This back half of a toy robot's head (x from the middle, y back, z up from the floor) meets the front half on y = 0, and on y = -7 above z 137, where 4.4 mm bosses end at y -18.5 at x ±36, z 132.5 and x ±34, z 72. It closes round the back of a neck 28 wide and 20 deep, which ends at y 10 and whose flange, 34 wide, has its underside at z 66.55, and traps ear tabs 1.4 thick from x ±40 at z 75.9 and 127.5, and crown pad tabs 2 thick at x ±23, z 142.8. A port panel 44.4 wide, from z 104.8 up, enters from behind and is screwed at x ±19, z 124 and x 0, z 107.7, with y 33.1 to 34.7 free between its board and its bosses; it brings a 90 N upward pull at x -12, the 240 g robot falls from 850 mm, and 100,000 are needed yearly.

The front's bosses end well ahead of the seam, so I carry the screw wells forward to them as tubes. Each ends in a socket 1 mm deep that centres its boss, and ribs tie the tubes to the wall. The shell is ABS, 1.7 mm thick, moulded and drawn back along y.

Slotted ribs take the ear and crown pad tabs. The front half closes the slots, so those pieces need no screws. Ribs under the neck's flange are drawn 0.03 mm into it and take up the rattle.

Three lugs, 1.6 mm thick, reach into the panel's window between board and bosses. They alone would take the pull far below the panel's top, so two rails, 2 mm thick and 7.5 long, stand on the ribs beside the window for the panel to hook onto. The nearer one gets about 71 N. At a lever of 1.9 mm that is 135/5 = 27 MPa, below what ABS yields at.

The part in CadQuery (millimetres):

```python
"""Head rear."""

import math
import cadquery as cq

DRAFT, BORE_DRAFT = 0.75, 0.55
SKIN_DRAFT = math.tan(math.radians(0.9))
HEAD_WALL = 1.7
FIT = 0.1  # a side, between a trim piece and its window
CLEAR_D = 2.3
BOSS_D, WELL_D, WELL_WALL, WELL_FLOOR = 4.4, 4.3, 1.1, 1.4
TUBE_D = WELL_D + 2 * WELL_WALL
LAP_H, LAP_LIP = 0.7, 0.8  # at a seam, the inner part of one wall laps behind the lip of the other
CRUSH = 0.03  # a thin rib is drawn so far into what it grips
FAR = 90  # beyond every shell

HEAD = (
    (64.5, 6, -6, 6, 3, 3, 0), (64.5, 28, -24, 21, 3.5, 3, 0), (67.5, 41, -37, 34, 4.5, 3, 0), (74, 46, -41.5, 43, 5.5, 3, 0),
    (88, 47.5, -43, 48, 5.5, 3, 0), (104, 48.5, -44, 49, 5, 3, 0), (120, 49, -43.5, 46.5, 4.5, 3, 0), (132, 45.5, -42, 41, 4, 3, 0),
    (142, 38.5, -35.5, 32, 3.5, 3, -7), (147.5, 28.5, -26, 22, 3, 3, -7), (149.5, 15, -17, 8, 3, 3, -7), (149.5, 5, -12, -2, 3, 3, -7))
LEAD_IN = 0.3
RUN = 0.2
NECK_HALF = 14
NECK_DEPTH = 10
NECK_GRIP = 66.55
NECK_TOP = 73.5
NECK_RIB_X = 16.4
SEAM_JOG, SEAM_TOP_Y = 137.2, -7
HEAD_SCREWS, HEAD_JOINT_Y = [(36, 132.5), (34, 72)], -18.5
PANEL_HALF, PANEL_LOW, PANEL_START, GROOVE_W, GROOVE_DEPTH = 22.2, 104.8, 12, 0.8, 0.6
PANEL_TAB = (28, 124.5, 5.2)
EAR_AXIS = (-3.5, 101.7)
EAR_R = 24.5
EAR_STRETCH = 8.5
EAR_BACK = 40
TAB_T = 1.4
TAB_HALF = 5
PAD_HALF = 20.5
PAD_Y = (-24, 16.5)
PAD_R = 11
PAD_BASE = 141.8
PAD_TAB_Y = (-15, 7)
PAD_TAB_T = 2
USB_MOUTH_Y = 39.6
USB_H = 6.5
PORT_BOARD_Y = USB_MOUTH_Y - USB_H
PORT_BOARD_Z = 117
PORT_BOARD_HOLES = [(-19, 7), (19, 7), (0, -9.3)]
PANEL_LUG_W, PANEL_LUG_T = 6, 1.6
RAIL_X = 19
RAIL_Z = 140.6
RAIL_T = 2
RAIL_END = 19.4


def rect(u, v, w, h, r=0):
    return span(u - w / 2, u + w / 2, v - h / 2, v + h / 2, r)


def span(u0, u1, v0, v1, r=0):
    (u0, u1), (v0, v1) = sorted((u0, u1)), sorted((v0, v1))
    return [(u0, v0, r), (u1, v0, r), (u1, v1, r), (u0, v1, r)]


def flipped(corners):
    return [(-u, v, r) for u, v, r in reversed(corners)]


def outline(plane, corners, grow=0):
    """A closed sketch through corners (u, v, radius), which run anticlockwise, grown all round."""
    for k, (u, v, r) in enumerate(corners):
        p = cq.Vector(u, v)
        a = (p - cq.Vector(*corners[k - 1][:2])).normalized()
        b = (cq.Vector(*corners[(k + 1) % len(corners)][:2]) - p).normalized()
        turn = math.atan2(a.cross(b).z, a.dot(b))
        out = cq.Vector(a.y + b.y, -a.x - b.x).normalized()
        p = p + out * (grow / math.cos(turn / 2))
        r = max(r + math.copysign(1, turn) * grow, 0.2) if r else 0
        leg, bulge = r * abs(math.tan(turn / 2)), math.copysign(r / math.cos(turn / 2) - r, turn)
        start, middle, end = p - a * leg, p - out * bulge, p + b * leg
        plane = plane.lineTo(start.x, start.y) if k else plane.moveTo(start.x, start.y)
        if r:
            plane = plane.threePointArc((middle.x, middle.y), (end.x, end.y))
    return plane.close()


def across_y(y):
    return cq.Workplane("XZ", origin=(0, y, 0))


def pad(corners, root, tip, grow=0, draft=DRAFT):
    """A drafted extrusion along y that has the sketch's size at its tip, and widens toward its root."""
    wider = abs(root - tip) * math.tan(math.radians(draft))
    return cq.Solid.makeLoft([outline(across_y(root), corners, grow + wider).val(), outline(across_y(tip), corners, grow).val()], True)


def narrowing(corners, root, tip, grow=0):
    """A drafted extrusion that has the sketch's size at its root."""
    return pad(corners, root, tip, grow - abs(root - tip) * math.tan(math.radians(DRAFT)))


def post(at, d, root, tip):
    """A round boss or core pin, d across at its tip."""
    high = abs(tip - root)
    return cq.Solid.makeCone(d / 2 + high * math.tan(math.radians(BORE_DRAFT)), d / 2, high, cq.Vector(at[0], root, at[1]), cq.Vector(0, tip - root, 0))


def holes(places, d, start, end):
    return across_y(start).pushPoints(places).circle(d / 2).extrude(start - end)


def bar(a, b, w):
    """The sketch of a rib from a to b."""
    n = cq.Vector(a[1] - b[1], b[0] - a[0]).normalized() * (w / 2)
    return [(p[0] + s * n.x, p[1] + s * n.y, 0) for p, s in ((a, -1), (b, -1), (b, 1), (a, 1))]


def both(*places):
    return [(s * u, v) for u, v in places for s in (1, -1)]


def group(solids):
    return cq.Workplane().newObject(solids)


def blend(rows, t):
    """The row at t, 0 to 1, on the cubic B-spline that the rows steer."""
    spans = len(rows) - 3
    knots, k = [0] * 3 + list(range(spans + 1)) + [spans] * 3, min(int(t * spans), spans - 1)
    row = list(rows[k:k + 4])
    for level in (1, 2, 3):
        for j in range(3, level - 1, -1):
            f = (t * spans - knots[j + k]) / (knots[j + k + 4 - level] - knots[j + k])
            row[j] = [(1 - f) * p + f * q for p, q in zip(row[j - 1], row[j])]
    return row[3]


def on_skin(side, t, angle):
    """A point of the half on that side of the seam; the skin leans in from the seam all round, for draft."""
    z, half, y0, y1, low, high, seam = blend(HEAD, t)
    n, deep = (high, y1) if side > 0 else (low, y0)
    c, s = math.cos(angle), math.sin(angle)
    reach = (abs(c) ** n + max(s, 0) ** n) ** (-1 / n)
    depth = abs(deep - seam) * reach * s
    widest, middle = max(r[1] for r in HEAD), (HEAD[0][0] + HEAD[-1][0]) / 2
    x = half * reach * c * (1 - SKIN_DRAFT * depth / widest)
    return cq.Vector(x, seam + side * depth, z - SKIN_DRAFT * depth * (z - middle) / (HEAD[-1][0] - middle))


def stations(side, fine=300):
    """Where the sections lie: at even steps along the skin, since a loft through uneven ones bulges."""
    rings = [[on_skin(side, i / fine, math.pi * k / 4) for k in range(5)] for i in range(fine + 1)]
    run = [0]
    for a, b in zip(rings, rings[1:]):
        run.append(run[-1] + sum((q - p).Length for p, q in zip(a, b)))
    steps = 4 * (len(HEAD) - 2)
    marks, i = [0], 0
    for k in range(1, steps):
        s = run[-1] * k / steps
        while run[i + 1] <= s:
            i += 1
        marks.append((i + (s - run[i]) / (run[i + 1] - run[i])) / fine)
    return [*marks, 1]


def skin(side, inset=0):
    """One half of the shell's outer body, or of the body that lies inset under it, lofted up z. It runs a little past the seam."""
    past, small, sections = 0.18, 1e-4, []
    angles = [-past, *(math.pi * k / 20 for k in range(21)), math.pi + past]
    for t in stations(side):
        points = []
        for a in angles:
            up = on_skin(side, min(t + small, 1), a) - on_skin(side, max(t - small, 0), a)
            along = on_skin(side, t, a + small) - on_skin(side, t, a - small)
            points.append(on_skin(side, t, a) - along.cross(up).normalized() * (inset * side))
        if t in (0, 1):
            points = [cq.Vector(p.x, p.y, points[1].z) for p in points]
        sections.append(cq.Wire.assembleEdges([cq.Edge.makeSpline(points, parameters=angles), cq.Edge.makeLine(points[-1], points[0])]))
    return cq.Solid.makeLoft(sections)


def seam_wire(body, at):
    """The section of the body at the seam."""
    plane = cq.Face.makePlane(4 * FAR, 4 * FAR, cq.Vector(0, at, 0), cq.Vector(0, 1, 0))
    return body.intersect(plane).Faces()[0].outerWire()


def head_side():
    """All that lies behind the head's seam, which jogs forward above the ears."""
    seam = [(SEAM_TOP_Y, 2 * FAR, 0), (SEAM_TOP_Y, SEAM_JOG + 0.8, 2), (0, SEAM_JOG - 0.8, 2), (0, 0, 0)]
    return outline(cq.Workplane("YZ"), seam + [(FAR, 0, 0), (FAR, 2 * FAR, 0)]).extrude(FAR, both=True)


def pad_outline():
    side = [(PAD_HALF - 0.6, PAD_Y[0], PAD_R), (PAD_HALF, SEAM_TOP_Y, 60), (PAD_HALF - 0.8, PAD_Y[1], PAD_R)]
    return side + flipped(side)


EAR_RIBS = [EAR_AXIS[1] + s * (EAR_R + 1.3) for s in (1, -1)]
PAD_RIB_X = PAD_HALF + 2.5


def head_ribs():
    """Slotted ribs, which take the tabs of the ears and of the crown pad, and ledges that the ears' rims bear on."""
    back, face = EAR_BACK - 2.6, EAR_BACK - 0.15
    profile = [(back + 1.3, -1.4), (face, -1.4), (face, 1.7), (back + 0.2, 1.7), (back + 0.2, 0.4)]
    ribs = []
    for s in (1, -1):
        for z in EAR_RIBS:
            ribs.append(pad(span(s * back, s * 60, z - 0.7, z + 0.7), 45, 0))
        for way in (1, -1):
            ledge = [(s * x, EAR_AXIS[1] + way * (EAR_R + up), 0) for x, up in profile][::s * way]
            ribs.append(pad(ledge, 45, 0, 0, BORE_DRAFT))
        ribs.append(pad(span(s * (PAD_RIB_X - 0.6), s * (PAD_RIB_X + 0.6), PAD_BASE - 5, 160), 45, SEAM_TOP_Y))
    return ribs


def neck_ribs():
    """Two wedge under the neck's flange; the head's screws draw the third against the neck's face."""
    return [*[pad(span(s * (NECK_RIB_X - 0.4), s * (NECK_RIB_X + 0.4), 60, NECK_GRIP + CRUSH), 45, 0) for s in (1, -1)],
            pad(span(-0.5, 0.5, 60, NECK_TOP - 1.5), 45, NECK_DEPTH - CRUSH, 0, BORE_DRAFT)]


def head_lap():
    """From the neck to the ears, from the ears to the jog, and from there to the crown pad."""
    outer, inner = skin(-1, LAP_LIP), skin(-1, HEAD_WALL + 0.2)
    low = [(18.5, 60, EAR_RIBS[1] - 1.5), (35, EAR_RIBS[0] + 1.5, SEAM_JOG - 2.5)]
    high = [(PAD_RIB_X + 1.5, SEAM_JOG + 2.5, 160)]
    rebates = []
    for zones, at in ((low, 0), (high, SEAM_TOP_Y)):
        ring = cq.Face.makeFromWires(seam_wire(outer, at), [seam_wire(inner, at)]).translate(cq.Vector(0, -0.2, 0))
        ring = cq.Solid.extrudeLinear(ring, cq.Vector(0, LAP_H + FIT + 0.2, 0))
        for x, z0, z1 in zones:
            for s in (1, -1):
                zone = outline(across_y(at), span(s * x, s * 50, z0, z1), 0.3).extrude(5, both=True)
                rebates.extend(ring.intersect(zone.val()).Solids())
    return rebates


def head_slots():
    return [*[pad(rect(s * (EAR_BACK + TAB_T / 2), z, TAB_T + RUN, 3.4), -1, TAB_HALF + 0.4) for s in (1, -1) for z in EAR_RIBS],
            *[pad(rect(s * PAD_RIB_X, PAD_BASE + PAD_TAB_T / 2, 3.4, PAD_TAB_T + RUN), SEAM_TOP_Y - 1, PAD_TAB_Y[1] + 0.4) for s in (1, -1)]]


def pad_window():
    return outline(cq.Workplane("XY", origin=(0, 0, PAD_BASE)), pad_outline(), 0.15).extrude(2 * FAR - PAD_BASE)


def ear_window(s):
    y, z = EAR_AXIS
    return (
        cq.Workplane("YZ", origin=(s * (EAR_BACK + 0.4), y + EAR_STRETCH / 2, z))
        .slot2D(EAR_STRETCH + 2 * (EAR_R + 0.15), 2 * (EAR_R + 0.15))
        .extrude(s * (60 - EAR_BACK - 0.4))
    )


def head_ties(w, end):
    """Ribs from the screw bosses to the wall."""
    return [pad(bar(at, (at[0] + math.copysign(9, at[0]), at[1] + rise), wide), 45, end) for pair, rise, wide in zip(HEAD_SCREWS, (8, -18), w) for at in both(pair)]


def head_grooves():
    """Two lines over the crown, to the port panel; a small field at each side of the panel."""
    x, z, high = PANEL_TAB

    def edge(g):
        return [(PANEL_HALF - 1, z - high / 2 - g, 0), (x + g, z - high / 2 - g, 1.5 + g),
                (x + g, z + high / 2 + g, 1.5 + g), (PANEL_HALF - 1, z + high / 2 + g, 0)]

    field = edge(0.3) + edge(-0.3)[::-1]
    start = SEAM_TOP_Y - 0.4
    lines = [across_y(start).center(s * PANEL_HALF, 150).rect(GROOVE_W, 20).extrude(start - 55) for s in (1, -1)]
    lines += [outline(across_y(20), corners).extrude(20 - 55) for corners in (field, flipped(field))]
    core = skin(1, GROOVE_DEPTH)
    return [solid for line in lines for solid in line.cut(core).solids().vals()]


def head_half(inside):
    room = cq.Workplane(obj=skin(1, HEAD_WALL)).cut(group([*inside, *head_ribs(), *neck_ribs()]))
    neck = narrowing(span(-NECK_HALF, NECK_HALF, 63.5, 68), -1, NECK_DEPTH + FIT, FIT)
    return (
        cq.Workplane(obj=skin(1))
        .intersect(head_side())
        .cut(room)
        .cut(group([ear_window(1).val(), ear_window(-1).val(), pad_window().val(), neck, *head_slots()]))
        .cut(group(head_grooves()))
        .cut(group(head_lap()))
    )


def port_board_screws():
    return [(u, PORT_BOARD_Z + v) for u, v in PORT_BOARD_HOLES]


def panel_field(grow=0):
    """The port panel's share of the rear shell; it goes in from behind."""
    edge = [(PANEL_HALF, PANEL_LOW, 9), (PANEL_HALF, 160, 0)]
    return pad(edge + flipped(edge), 55, PANEL_START - grow, grow - 0.4)


def panel_lugs(root=50):
    """Three stirrups under the window, which lie between the port board and the panel's bosses."""
    (*upper, (_, low)), r = port_board_screws(), PANEL_LUG_W / 2
    sides = [span(x - math.copysign(2.4, x), math.copysign(PANEL_HALF + 1.4, x), z - r, z + r, 1) for x, z in upper]
    return [pad(lug, root, PORT_BOARD_Y) for lug in (*sides, span(-r, r, PANEL_LOW - 1.4, low + 2.4, 1))]


def panel_window():
    return cq.Workplane(obj=panel_field(FIT)).cut(group(panel_lugs(PORT_BOARD_Y + PANEL_LUG_T)))


def panel_rails():
    """They stand on the ribs beside the window."""
    return [pad(span(s * RAIL_X, s * PAD_RIB_X, RAIL_Z, RAIL_Z + RAIL_T, LEAD_IN), PANEL_START - FIT, RAIL_END, 0, BORE_DRAFT) for s in (1, -1)]


def make_head_rear():
    screws = both(*HEAD_SCREWS)
    webs = [pad(bar(at, (math.copysign(EAR_BACK - 0.9, at[0]), z), 1.4), 45, 0.5) for pair, z in zip(HEAD_SCREWS, EAR_RIBS) for at in both(pair)]
    tubes = [post(at, TUBE_D + 0.1, 45, 0) for at in screws]
    return (
        head_half([*tubes, *head_ties((1.4, 4), 0.5), *webs, *panel_lugs()])
        .union(group([post(at, TUBE_D - 0.4, 0.5, HEAD_JOINT_Y - 1) for at in screws]))
        .cut(panel_window())
        .union(group(panel_rails()))
        .cut(group([post(at, WELL_D - 0.3, 45, HEAD_JOINT_Y + WELL_FLOOR) for at in screws]))
        .cut(holes(screws, BOSS_D + 0.15, HEAD_JOINT_Y, HEAD_JOINT_Y - 2))
        .cut(holes(screws, CLEAR_D, HEAD_JOINT_Y - 1, HEAD_JOINT_Y + 2))
        .cut(holes(port_board_screws(), CLEAR_D, PORT_BOARD_Y - 1, PORT_BOARD_Y + 2))
    )


result = make_head_rear()
```
